The upper arm of a six-axis robot needs a straight link between its shoulder and elbow joints. At each end it fits over a spigot, Ø86.92 mm and 24 mm long, and butts against its shoulder; the two shoulders are 281 mm apart. Each spigot has four M4 cross threads, 8 mm from the shoulder and every 90° from 0°, in line at both ends. A rubber collar moulded with a 90.6 mm bore is stretched by 2 to 3% over the outside near each end. The link carries up to 150 N m of bending, a wire bundle runs inside, and the elbow carries a further 500 mm of arm, so stiffness counts. One is needed per robot, 100 a year.

Bending and twist both favour a round tube. The collars call for an outside of about 93 mm, so I take extruded 6061-T6 of Ø93 × 3.5 mm, turn the ends to length, drill it and paint it.

Each end is bored to Ø87 mm for 25 mm. That leaves 0.04 mm a side for adhesive and a true seat that does not depend on the extrusion. The 3 mm of wall left there still takes the 2.5 mm high head of a countersunk M4 screw. Four screws at each end secure the bond.

At the drilled ends 150 N m gives about 9 MPa, so strength is no issue. Over its length the tube turns by 150,000 × 281 / (69,000 × 987,000) = 0.0006 rad, which moves the end of a 500 mm outer arm by 0.3 mm. The bore between the seats stays as extruded and leaves the wires plenty of room.

The model, in CadQuery:

```python
"""Upper tube."""

from math import cos, radians, sin
import cadquery as cq

UPPER_ARM = 425
EDGE = 0.4
BRANCH = 64
UPPER_R = 46.5
TUBE_FLANGE = 8
TUBE_SPIGOT = 24
TUBE_SCREW_AT = 8
UPPER_WALL = 3.5
TUBE_SEAT = 0.5
SCREW = 4
CLEAR = 4.5
SUNK = 2.24  # ISO 10642 head, in diameters


def tube_bore(bore, length):
    """The inside of a link tube from its far end back, with a bored seat at each end."""
    seat, depth = bore + TUBE_SEAT, TUBE_SPIGOT + 1
    return [
        (seat + EDGE, length),
        (seat, length - EDGE),
        (seat, length - depth),
        (bore, length - depth - 1),
        (bore, depth + 1),
        (seat, depth),
        (seat, EDGE),
        (seat + EDGE, 0),
    ]


UPPER_LENGTH = UPPER_ARM - 2 * (BRANCH + TUBE_FLANGE)
UPPER_SCREW_ANGLES = (0, 90, 180, 270)
UPPER_TUBE_PROFILE = [(UPPER_R, 0), (UPPER_R, UPPER_LENGTH), *tube_bore(UPPER_R - UPPER_WALL, UPPER_LENGTH)]

tube = cq.Workplane("XZ").polyline(UPPER_TUBE_PROFILE).close().revolve(360, (0, 0), (0, 1))

for angle in UPPER_SCREW_ANGLES:
    x, y = cos(radians(angle)), sin(radians(angle))
    side = cq.Plane(origin=(UPPER_R * x, UPPER_R * y, 0), xDir=(0, 0, 1), normal=(x, y, 0))
    tube = (
        tube.copyWorkplane(cq.Workplane(side))
        .pushPoints([(TUBE_SCREW_AT, 0), (UPPER_LENGTH - TUBE_SCREW_AT, 0)])
        .cskHole(CLEAR, SUNK * SCREW, 90, depth=UPPER_WALL + 1)
    )

result = tube
```
